Please design the shell round a 700 W universal motor in a handheld tool. Sizes start at the casting's rear face, on the motor's axis.

The casting centres your part with an 85.7 mm spigot, 2.5 mm long. Two M4 tie rods, 37 mm to each side, run back to 114 mm and clamp it on. The stator is 76 mm high and 65 mm wide, and lies at 4 to 34 mm. A 64 mm fan ends at 91 mm. It has to draw air from behind and drive it forwards along the motor, out at the casting.

A vented rear cover, 84.2 mm inside, continues your shape from 103 mm. Its two tapping screws, 3.5 mm, sit 25 mm above and below the axis, with their seat at 111 mm. Below, the grip's flat top is 60 mm wide, 46.3 mm from the axis, and two motor leads pass into it near the front. A rating plate, 62 x 22 mm, goes on one side.

Live parts are inside, so it must insulate and not feed a flame. Yearly: 1,000.

Without a wall near the fan, air would circle round the blades and not pass the motor. So the end wall is dished inwards to 92.5 mm, 1.5 mm from the fan, with a 40 mm eye in the middle. Air enters there and leaves the blades outwards and forwards.

The shell is 86 mm wide inside at the front. That leaves over 4 mm above and below the stator and about 10 mm at its flat sides, where the tie rods also run.

Flame-retardant PA6-GF30 insulates and stays stiff under the rods' clamping. It is moulded with 2.5 mm walls and 0.5 degrees of draft. The core draws out forwards and the outer mould backwards; the rating plate's recess, an undercut in the side, needs a slide.

A 3 mm step at the rear centres the cover, and two bosses 16 mm long bring its screws to their seat. The underside is flattened 46 mm from the axis to clear the grip. A 16 mm notch in the front edge passes the leads, and a 0.6 mm recess takes the rating plate.

CAD program (OpenSCAD, mm):

```openscad
// Motor housing.

$fn = 192;

X_HOUSING = 440;
X_REAR = 543;
CLEAR_4 = 4.5;
TIE_R = 37;
FOOT_W = 60;
WALL = 2.5;
HOUSING_R = 45.5;
HOUSING_L = X_REAR - X_HOUSING;
HOUSING_DRAFT = 0.5;
STEP_L = 3;
HOUSING_END_R = HOUSING_R - HOUSING_L * tan(HOUSING_DRAFT);
// recess for the rating plate
PLATE_AT = [-4, 52];
PLATE = [22, 62];
PLATE_CORNER_R = 2;
PLATE_DEEP = 0.6;
// the end wall is dished to 1.5 from the fan: air comes in at the rear vents and leaves at the front slots
SHROUD_D = 64;
SHROUD_Z = 92.5;
FAN_EYE = 40;
REAR_SCREW_R = 25;
REAR_BOSS_L = 16;
eps = 0.01;

// Cylinders from z0 to z1; with draft they narrow from z0 on.
module rod(d, z0, z1, at = [[0, 0]], draft = 0) {
    length = abs(z1 - z0);
    for (p = at)
        translate([p[0], p[1], z0])
            rotate([z1 < z0 ? 180 : 0, 0, 0])
                cylinder(h = length, r1 = d / 2, r2 = d / 2 - length * tan(draft));
}

module flat_outline(inset, r) {
    x = HOUSING_R + 0.5 - inset;
    y = FOOT_W + 1 - 2 * inset;
    offset(r = r)
        translate([r - x, r - y / 2])
            square([x - 2 * r, y - 2 * r]);
}

// The motor housing's shape, round with a flat toward the grip, or what lies inset under its skin.
module shell(inset, length) {
    rod(2 * (HOUSING_R - inset), 0, length, draft = HOUSING_DRAFT);
    hull() {
        linear_extrude(eps)
            flat_outline(inset, 5 - inset);
        translate([0, 0, length])
            mirror([0, 0, 1])
                linear_extrude(eps)
                    flat_outline(inset + length * tan(HOUSING_DRAFT), 5 - inset);
    }
}

module housing_room() {
    difference() {
        union() {
            translate([0, 0, -eps])
                shell(WALL, HOUSING_L - WALL + eps);
            rod(2 * (HOUSING_END_R - 2 * WALL), HOUSING_L - WALL - eps, HOUSING_L + STEP_L - WALL, draft = 2);
        }
        rod(SHROUD_D + 2 * WALL, HOUSING_L + STEP_L, SHROUD_Z, draft = 2);
    }
}

module plate_recess() {
    difference() {
        translate([0, HOUSING_R, 0])
            rotate([90, 0, 0])
                linear_extrude(10)
                    translate(PLATE_AT)
                        offset(r = PLATE_CORNER_R)
                            square([PLATE[0] - 2 * PLATE_CORNER_R, PLATE[1] - 2 * PLATE_CORNER_R], center = true);
        rod(2 * (HOUSING_R - PLATE_DEEP), 0, HOUSING_L, draft = HOUSING_DRAFT);
    }
}

// The leads' way to the grip.
module lead_notch() {
    size = [10, 16];
    height = 14;
    narrowing = 2 * height * tan(3);
    translate([-HOUSING_R, 0, -eps])
        linear_extrude(height + eps, scale = [1 - narrowing / size[0], 1 - narrowing / size[1]])
            square(size, center = true);
}

REAR_SCREWS = [[-REAR_SCREW_R, 0], [REAR_SCREW_R, 0]];

end = HOUSING_L + STEP_L;
floor_z = SHROUD_Z + WALL;

module housing() {
    difference() {
        union() {
            difference() {
                union() {
                    shell(0, HOUSING_L);
                    // the rear cover fits over this step
                    rod(2 * (HOUSING_END_R - WALL - 0.2), HOUSING_L - eps, end, draft = 2);
                }
                housing_room();
                rod(SHROUD_D, end + eps, floor_z, draft = 2);
                rod(FAN_EYE, SHROUD_Z - eps, floor_z + eps);
            }
            rod(8, floor_z - eps, floor_z + REAR_BOSS_L, REAR_SCREWS, draft = 1);
        }
        rod(3, floor_z + REAR_BOSS_L + eps, floor_z + 1, REAR_SCREWS, draft = 0.5);
        rod(CLEAR_4, HOUSING_L, end + eps, [[0, -TIE_R], [0, TIE_R]]);
        lead_notch();
        plate_recess();
    }
}

housing();
```
